- We need the moving half of a drone arm's folding joint. It stays on the carbon tube and swings about a pivot.
- Datum: on the tube's axis beside the pivot; x outward along the tube, z up.
- Tube: 40 mm outside, 1.5 mm wall, starting at x = 6. Motor leads leave its open end and must not chafe.
- Pivot: vertical M5 bolt at (0, 25), between two fixed ears 48 mm apart.
- The fixed half holds the tube's -y side; this half takes the +y side.
- A sleeve screws over both: trapezoid thread 50 x 5, 2.5 mm deep, from x = 9 to 32, then a cone, 10° to the axis, down to 42.5 mm diameter at x = 55.
- The rotor must stay upright, so the tube may not turn in this part.
- Load when locked: 66 N m of upward bending, shared with the fixed half.
- Outdoor use; 18,000 a year.

The part is a half shell with a knuckle beside it, moulded in PA6-GF30 and parted through the tube's axis. The half thread releases without an unscrewing core.

The shell is bonded to the tube with a 0.15 mm glue gap from x = 8 to 48. Two countersunk 3 mm rivets at x = 41, each 55° from the shell's middle, back the glue and fix the tube's angle. Their flat heads sit 0.1 mm below the thread's root at the middle and 0.06 mm above it at the rim. The sleeve's bore clears the root by 0.2 mm there, so it passes over them.

A full ring at the inner end covers the tube's cut edge. Its 33 mm mouth, bevelled toward the fixed half, keeps the leads off the carbon. But the ring's edge inside the tube, at x = 6, stands 2 mm proud of the tube's bore, and left square it would chafe the leads. So that edge has a 1 mm radius, cut before the tube is glued in.

The knuckle is 47.6 mm high, which leaves 0.2 mm at each ear. Four gussets, 3.2 mm thick, lead its load into the web and shell. I estimate 40 MPa there at full thrust if it carries half the moment; that needs testing. Pivot and rivet holes are drilled in a jig for alignment.

The model, in build123d:

```python
"""Outer hinge."""

import math
from functools import cache
from build123d import *

PIVOT_Y = 25
DRAFT = 1
RIB_DRAFT = 0.6
THREAD_FLANK = 15
THREAD_BACKLASH = 0.6
TUBE_D = 40
TUBE_START = 6
EAR_IN = 24
PIVOT_HOLE, KNUCKLE_D, HINGE_PLAY = 5.2, 12, 0.2
KNUCKLE_WEB, KNUCKLE_GUSSETS, GUSSET_T, TUBE_LIP_BORE = 4, (14.5, 22.2), 3.2, 33
TUBE_LIP_R = 1  # on the ring's edge inside the tube, so that the leads don't chafe
BOND_LINE, RIVET_D, RIVET_HEAD_D, RIVET_X, RIVET_ANGLE = 0.15, 3, 5.5, 41, 55
LOCK_D = 50
LOCK_PITCH = 5
LOCK_DEPTH = 2.5
LOCK_PLAY = 0.3
LOCK_TEETH = 4
THREAD_START = 9
TONGUE_END = 55
TONGUE_TIP_D = 42.5
LOCK_CONE = 10
LOCK_CONE_L = 7
X, Y, Z = Vector(1, 0, 0), Vector(0, 1, 0), Vector(0, 0, 1)
ADD, CUT, KEEP = Mode.ADD, Mode.SUBTRACT, Mode.INTERSECT
SIDES = (1, -1)


def sin(degrees):
    return math.sin(math.radians(degrees))


def cos(degrees):
    return math.cos(math.radians(degrees))


def tan(degrees):
    return math.tan(math.radians(degrees))


def polar(r, angle, across=0):
    """The point r along the line at that angle, and across to the left of it."""
    return r * cos(angle) - across * sin(angle), r * sin(angle) + across * cos(angle)


def rect(x0, x1, y0, y1):
    return [(x0, y0), (x1, y0), (x1, y1), (x0, y1)]


def corners(x, y):
    return rect(-x, x, -y, y)


def both_sides(half):
    """A whole outline from its half on the +y side."""
    return list(half) + [(x, -y) for x, y in reversed(half) if y]


def ring_of(points):
    return zip(points, points[1:] + points[:1])


def anticlockwise(points):
    points = list(points)
    return points if sum(a[0] * b[1] - a[1] * b[0] for a, b in ring_of(points)) > 0 else points[::-1]


def inset(points, by):
    """The outline with every side moved inward."""
    points = anticlockwise(points)
    normals = [Vector(a[1] - b[1], b[0] - a[0]).normalized() for a, b in ring_of(points)]
    moves = [(m + n) * (by / (1 + m.dot(n))) for m, n in zip(normals[-1:] + normals, normals)]
    return [(x + move.X, y + move.Y) for (x, y), move in zip(points, moves)]


def outline(points, plane=Plane.XY, radius=0):
    with BuildSketch(plane) as sketch:
        Polygon(*anticlockwise(points), align=None)
        if radius:
            fillet(sketch.vertices(), radius)
    return sketch.sketch


def flat_loft(sections):
    """Lofts through polygons with parallel sides; its faces are true planes."""
    add(Solid(Shell([Face(face.outer_wire()) for face in loft(sections, ruled=True, mode=Mode.PRIVATE).faces()])))


def drafted(points, plane, start, end, draft=0, radius=0):
    """An outline extruded from start to end along the plane's normal, narrowing by the draft."""
    lean = abs(end - start) * tan(draft)
    with BuildPart() as part:
        first = outline(points, plane.offset(start), radius)
        if draft and radius:
            loft([first, outline(inset(points, lean), plane.offset(end), radius - lean)], ruled=True)
        elif draft:
            flat_loft([first, outline(inset(points, lean), plane.offset(end))])
        else:
            extrude(first, end - start)
    return part.part


def pad(points, start, end, draft=0, radius=0, plane=Plane.XY, mode=ADD):
    """Adds or cuts a drafted extrusion. With two ends it is drafted both ways from start, the parting."""
    add([drafted(points, plane, start, e, draft, radius) for e in (end if isinstance(end, tuple) else (end,))], mode=mode)


def peg(at, way, d, length, draft=0):
    plane = Plane(at, z_dir=way)
    return Solid.make_cone(d / 2, d / 2 - length * tan(draft), length, plane) if draft else Solid.make_cylinder(d / 2, length, plane)


def bosses(places, way, d, length, draft=0):
    add([peg(at, way, d, length, draft) for at in places])


def holes(places, way, d, depth, draft=0):
    add([peg(at, way, d, depth, draft) for at in places], mode=CUT)


def turned(profile, at=(0, 0, 0), way=Z, mode=ADD, seam=None):
    """Revolves a profile of (radius, height) about the axis through at."""
    radial = seam or Plane(at, z_dir=way).x_dir
    revolve(outline(profile, Plane(at, radial, radial.cross(Vector(way)))), Axis(at, way), mode=mode)


def groove_width(size, r, female):
    d, pitch, depth, play = size
    return (pitch + THREAD_BACKLASH) / 2 + (2 * r - d + depth) * tan(-THREAD_FLANK if female else THREAD_FLANK)


def helix(size, radii, widths, turns=1):
    """A right-hand trapezoid ridge about the z axis, which begins on +x."""
    section = outline(both_sides([(r, width / 2) for r, width in zip(radii, widths)]), Plane.XZ)
    return Solid.sweep(section.face(), Wire([Edge.make_helix(size[1], turns * size[1], radii[0])]), is_frenet=True)


LOCK_THREAD = (LOCK_D, LOCK_PITCH, LOCK_DEPTH, LOCK_PLAY)
BARREL_R = LOCK_D / 2 - LOCK_DEPTH
RIVET_WAYS = [Vector(0, *polar(1, s * RIVET_ANGLE)) for s in SIDES]


def lock_cone(tip, beyond):
    """Radius and height on the cone that closes the two tongues on the tube."""
    return TONGUE_TIP_D / 2 - beyond * tan(LOCK_CONE), tip + beyond


@cache
def lock_shell(side):
    """The half, on that side of y, of the threaded barrel that the two hinge halves form round the tube."""
    cone = (BARREL_R - TONGUE_TIP_D / 2) / tan(LOCK_CONE)
    radii = (BARREL_R - 0.3, LOCK_D / 2)
    tooth = helix(LOCK_THREAD, radii, [LOCK_PITCH - groove_width(LOCK_THREAD, r, False) for r in radii], 0.5)
    with BuildPart() as barrel:
        turned([(0, TUBE_START), (EAR_IN - 0.4, TUBE_START), (EAR_IN - 0.4, THREAD_START), (BARREL_R, THREAD_START),
                lock_cone(TONGUE_END, -cone), lock_cone(TONGUE_END, 0), (0, TONGUE_END)], seam=Y)
        add([Pos(0, 0, THREAD_START + (k + 0.5 + side / 4) * LOCK_PITCH) * Rot(0, 0, -90 * side) * tooth for k in range(LOCK_TEETH)])
        turned(rect(0, TUBE_D / 2, 0, TONGUE_END), mode=CUT, seam=Y)
        split(bisect_by=Plane(X * side * HINGE_PLAY, z_dir=X * side))
    return Plane.YZ * barrel.part


def outer_hinge_moulding():
    """A whole ring covers the tube's cut edge, and four gussets lead the knuckle's load into the shell."""
    half, back, knuckle = EAR_IN - HINGE_PLAY, TUBE_START - KNUCKLE_WEB, KNUCKLE_D / 2 - 0.1
    with BuildPart() as root:  # it blends the shell into the web
        turned([(TUBE_D / 2 + 0.2, back + 1), (LOCK_D / 2 + 0.4, back + 1), (LOCK_D / 2 + 0.4, TUBE_START + 0.9), (EAR_IN - 0.2, THREAD_START - 0.1), (TUBE_D / 2 + 0.2, THREAD_START - 0.1)], way=X, seam=-Y)
        pad(rect(0, THREAD_START, 1, PIVOT_Y + 1), 0.1 - half, half - 0.1, mode=KEEP)
    with BuildPart() as hinge:
        pad(rect(back, TUBE_START + 0.8, HINGE_PLAY, PIVOT_Y), 0, (half, -half), RIB_DRAFT)
        pad([(-1, PIVOT_Y), (-1, PIVOT_Y - knuckle), (back + 1, PIVOT_Y - knuckle - 0.1), (back + 1, PIVOT_Y)], 1 - half, half - 1)
        for s in SIDES:
            bosses([(0, PIVOT_Y, 0)], Z * s, 2 * knuckle, half, RIB_DRAFT)
            for z in KNUCKLE_GUSSETS:
                pad(rect(HINGE_PLAY + 0.3, PIVOT_Y, s * z - GUSSET_T / 2, s * z + GUSSET_T / 2), back + 1, 0.5 - knuckle, DRAFT, plane=Plane.YZ)
        pad([(back - 0.5, 0), (-knuckle, PIVOT_Y - 9), (-knuckle, 0)], -EAR_IN, EAR_IN, mode=CUT)
        pad(corners(PIVOT_Y - PIVOT_HOLE / 2 - 1.6, KNUCKLE_GUSSETS[0] - GUSSET_T / 2 - 0.3), -knuckle, back + 0.3, DRAFT, plane=Plane.YZ, mode=CUT)
        bosses([X * (back - 0.1)], X, TUBE_D - 0.6, KNUCKLE_WEB + 0.1)
        lip = TUBE_LIP_BORE / 2
        turned([(0, -knuckle), (lip + 2.5, -knuckle), (lip + 1.2, back - 0.1), (lip + 0.3, back + 0.7), (lip, back + 2), (lip, TUBE_START), (0, TUBE_START)], way=X, mode=CUT, seam=Y)
        add(root.part)
        holes([X * TUBE_START], X, TUBE_D + 1, THREAD_START - TUBE_START)
        for s in SIDES:
            holes([(0, PIVOT_Y, 0)], Z * s, PIVOT_HOLE - 0.8, half, -RIB_DRAFT)
        add(lock_shell(1))
        turned(rect(0, TUBE_D / 2 + BOND_LINE, TUBE_START + 2, TONGUE_END - LOCK_CONE_L), way=X, mode=CUT, seam=-Y)
    return hinge.part


with BuildPart() as hinge:
    add(outer_hinge_moulding())
    with BuildSketch():  # the cutter that rounds the ring's edge, before the tube is glued in
        with Locations((TUBE_START, TUBE_LIP_BORE / 2)):
            Rectangle(2 * TUBE_LIP_R, 2 * TUBE_LIP_R)
        with Locations((TUBE_START - TUBE_LIP_R, TUBE_LIP_BORE / 2 + TUBE_LIP_R)):
            Circle(TUBE_LIP_R, mode=CUT)
    revolve(axis=Axis.X, mode=CUT)
    holes([(0, PIVOT_Y, -EAR_IN)], Z, PIVOT_HOLE, 2 * EAR_IN)
    for out in RIVET_WAYS:
        holes([X * RIVET_X], out, RIVET_D, LOCK_D)
        holes([X * RIVET_X + out * BARREL_R], -out, RIVET_HEAD_D, 2, 45)

result = hinge.part
```
